Needed: the piece that joins the magnet ring of an outer-rotor motor to its shaft. It turns at 1,500 rpm and passes up to 5.6 N m. Light weight helps the joint respond.

Heights are from the output face. The shaft has 12 teeth, module 0.6, shift +0.5, tips at 7.8 mm, from a shoulder at 26 mm to a bearing at 33 mm, whose inner ring is 8.2 mm across. The magnet ring is a steel tube, 104.8 mm bore, 108 mm outside, ending at 29.3 mm. In it stand 42 magnets, 2 mm thick and 6.4 mm wide, from 11 to 26 mm; they need even spacing while their glue cures. Inside them, 0.4 mm away, stands the stator, 100 mm across and also from 11 to 26 mm.

Below the hub lie coils reaching 28.2 mm, and a carrier plate reaching 28.7 mm with a 14.6 mm hole. Above it the case begins at 32 mm outside 96 mm diameter, and at 33 mm around the bearing.

Between coils and case there are less than 4 mm near the rim, so the hub is a flat disc with a local boss. Its web is 2 mm thick, from 29.3 to 31.3 mm. Six spokes, 8 mm wide, remain between windows that take out weight.

The 14 mm boss reaches down through the carrier's hole to the shaft's shoulder, which gives 6.9 mm of spline. The spline is broached to grip the shaft's ground tips by 0.02 mm. A small collar on top faces the bearing's inner ring and shuts the hub in.

At the rim, a 104.88 mm spigot takes the tube with 0.08 mm of interference. Below it stand 42 short fingers, 3 mm high, with gaps of 6.5 mm: each magnet slides in with 0.1 mm of play and stops against the rim at 26 mm. That spares a separate spacing jig.

It is 6061, non-magnetic and light. Spigot and bore are turned in one chucking; dish, windows and slots are milled.

CAD program (FreeCAD, mm):

```python
"""Rotor hub."""

import FreeCAD as App
import Part
from FreeCAD import Vector
from math import acos, asin, cos, degrees, hypot, pi, radians, sin, tan

LEAD = 0.3  # lead-in chamfer of seats and spigots
SHRINK = 0.08  # interference of the yoke, the magnet ring's steel tube, which is fitted warm
PLAY = 0.1
PIN_PRESS = 0.02
MODULE, PRESSURE_ANGLE, SHIFT = 0.6, 20, 0.5  # of the shaft's teeth
THINNING = 0.025
SUN_TEETH = 12
STATOR_D = 100
STATOR_H = 15
Z_STATOR = 11
POLES = 42
AIR_GAP = 0.4
MAGNET_T = 2
YOKE_D = 108
MAGNET_BORE = STATOR_D + 2 * AIR_GAP
YOKE_BORE = MAGNET_BORE + 2 * MAGNET_T
Z_STATOR_TOP = Z_STATOR + STATOR_H
FINGER_H, FINGER_GAP = 3, 6.5  # fingers on the hub set the magnets' pitch, with 0.1 of play
Z_SPOKE, SPOKE_T, SPOKE_W, SPOKE_N = 29.3, 2, 8, 6
WINDOW_R0, WINDOW_R1, WINDOW_CORNER, HUB_D, Z_HUB_TOP = 16, 46, 5.5, 14, 32.9
COLLAR_D, COLLAR_H = 8.5, 0.6  # shuts the hub in between the shaft's shoulder and the bearing's inner ring
SPLINE_D, SPLINE_BORE = 7.8, 6.5  # the shaft's tips, and the hub's bore inside its own teeth

Z_AXIS = Vector(0, 0, 1)


def polar(r, angle):
    return Vector(r * cos(radians(angle)), r * sin(radians(angle)), 0)


def line(a, b):
    return Part.LineSegment(a, b).toShape()


def arc(a, b, c):
    return Part.Arc(a, b, c).toShape()


def chamfered(profile):
    """The (diameter, z) corners of a turned profile; a third number chamfers that corner."""
    points = []
    for k, (d, z, *edge) in enumerate(profile):
        if not edge:
            points.append((d, z))
            continue
        for near in (profile[k - 1], profile[(k + 1) % len(profile)]):
            share = edge[0] / hypot((near[0] - d) / 2, near[1] - z)
            points.append((d + (near[0] - d) * share, z + (near[1] - z) * share))
    return points


def turned(profile):
    """The half section of a turned piece, to be revolved about z."""
    points = [Vector(d / 2, 0, z) for d, z in chamfered(profile)]
    return Part.Face(Part.makePolygon(points + points[:1]))


def flank(teeth, shift, root_d, tip_d, thinning):
    """(radius, half angle of the tooth) along an involute flank, from the root to the tip."""
    alpha = radians(PRESSURE_ANGLE)
    base = MODULE * teeth / 2 * cos(alpha)
    half = (pi / 2 + 2 * shift * tan(alpha) - thinning / MODULE) / teeth + tan(alpha) - alpha
    start = max(base, root_d / 2)
    radii = [start + (tip_d / 2 - start) * share for share in (0, 0.15, 0.4, 0.7, 1)]
    points = [(r, degrees(half - tan(acos(base / r)) + acos(base / r))) for r in radii]
    return [(root_d / 2, points[0][1])] * (start > root_d / 2) + points


def toothed(teeth, points):
    """The outline of a spur gear with a tooth on +x."""
    edges, step = [], 360 / teeth
    (root, foot), (tip, land) = points[0], points[-1]
    for middle in (k * step for k in range(teeth)):
        p = [polar(r, middle - half) for r, half in points]
        q = [polar(r, middle + half) for r, half in points]
        edges += [line(p[0], p[1]), arc(p[1], p[2], p[3]), arc(p[3], p[4], p[5])]  # radial below the base circle
        edges.append(arc(p[5], polar(tip, middle), q[5]))
        edges += [arc(q[5], q[4], q[3]), arc(q[3], q[2], q[1]), line(q[1], q[0])]
        edges.append(arc(*(polar(root, middle + a) for a in (foot, step / 2, step - foot))))
    return Part.Face(Part.Wire(edges))


SPLINE_FLANK = flank(SUN_TEETH, SHIFT, SPLINE_BORE, SPLINE_D - PIN_PRESS, THINNING)  # the gaps of the hub, tight on the tips
Z_SPOKE_TOP = Z_SPOKE + SPOKE_T
Z_FINGER = Z_STATOR_TOP - FINGER_H
HUB_FRONT = [(YOKE_BORE - PLAY, Z_FINGER, LEAD), (YOKE_BORE - PLAY, Z_STATOR_TOP + PLAY), (YOKE_BORE + SHRINK, Z_STATOR_TOP + PLAY + LEAD), (YOKE_BORE + SHRINK, Z_SPOKE), (YOKE_D, Z_SPOKE)]
HUB_REAR = [(YOKE_D, Z_SPOKE_TOP, LEAD), (HUB_D, Z_SPOKE_TOP), (HUB_D, Z_HUB_TOP - COLLAR_H, LEAD),
            (COLLAR_D + 2 * COLLAR_H, Z_HUB_TOP - COLLAR_H), (COLLAR_D, Z_HUB_TOP), (SPLINE_BORE, Z_HUB_TOP)]
HUB = [(SPLINE_BORE, Z_FINGER)] + HUB_FRONT + HUB_REAR


def hub_window():
    """One window between two spokes, about +x."""
    half = 180 / SPOKE_N
    corners = []  # each rounded corner above the x axis: its points on the rim, midway and on the spoke
    for r, turn in ((WINDOW_R0 + WINDOW_CORNER, 180), (WINDOW_R1 - WINDOW_CORNER, 0)):
        angle = half - degrees(asin((SPOKE_W / 2 + WINDOW_CORNER) / r))
        to_rim, to_spoke = angle + turn, half + 90
        corners.append([polar(r, angle) + polar(WINDOW_CORNER, a) for a in (to_rim, (to_rim + to_spoke) / 2, to_spoke)])
    inner, outer = corners
    inner_low, outer_low = [[Vector(p.x, -p.y, 0) for p in corner] for corner in corners]
    return Part.Face(Part.Wire([
        arc(inner_low[0], Vector(WINDOW_R0, 0, 0), inner[0]),
        arc(*inner),
        line(inner[2], outer[2]),
        arc(*reversed(outer)),
        arc(outer[0], Vector(WINDOW_R1, 0, 0), outer_low[0]),
        arc(*outer_low),
        line(outer_low[2], inner_low[2]),
        arc(*reversed(inner_low)),
    ]))


hub = turned(HUB).revolve(Vector(0, 0, 0), Z_AXIS, 360)

# leaves a finger between each two magnets
magnet = Part.makeBox(3 * MAGNET_T, FINGER_GAP, FINGER_H,
                      Vector(MAGNET_BORE / 2 - 1.5 * MAGNET_T, -FINGER_GAP / 2, Z_FINGER))
magnets = [magnet.rotated(Vector(0, 0, 0), Z_AXIS, k * 360 / POLES) for k in range(POLES)]
hub = hub.cut([Part.makeCylinder(MAGNET_BORE / 2, FINGER_H, Vector(0, 0, Z_FINGER))] + magnets).removeSplitter()

# room for the coils and the carrier plate
room = Part.makeCylinder(MAGNET_BORE / 2, Z_SPOKE - Z_STATOR_TOP, Vector(0, 0, Z_STATOR_TOP))
room = room.cut(Part.makeCylinder(HUB_D / 2, Z_SPOKE - Z_STATOR_TOP, Vector(0, 0, Z_STATOR_TOP)))
hub = hub.cut(room).removeSplitter()

window = hub_window().extrude(Vector(0, 0, Z_HUB_TOP))
windows = [window.rotated(Vector(0, 0, 0), Z_AXIS, k * 360 / SPOKE_N) for k in range(SPOKE_N)]
spline = toothed(SUN_TEETH, SPLINE_FLANK).extrude(Vector(0, 0, Z_HUB_TOP))
hub = hub.cut(windows + [spline]).removeSplitter()

result = hub
Part.show(result)
```
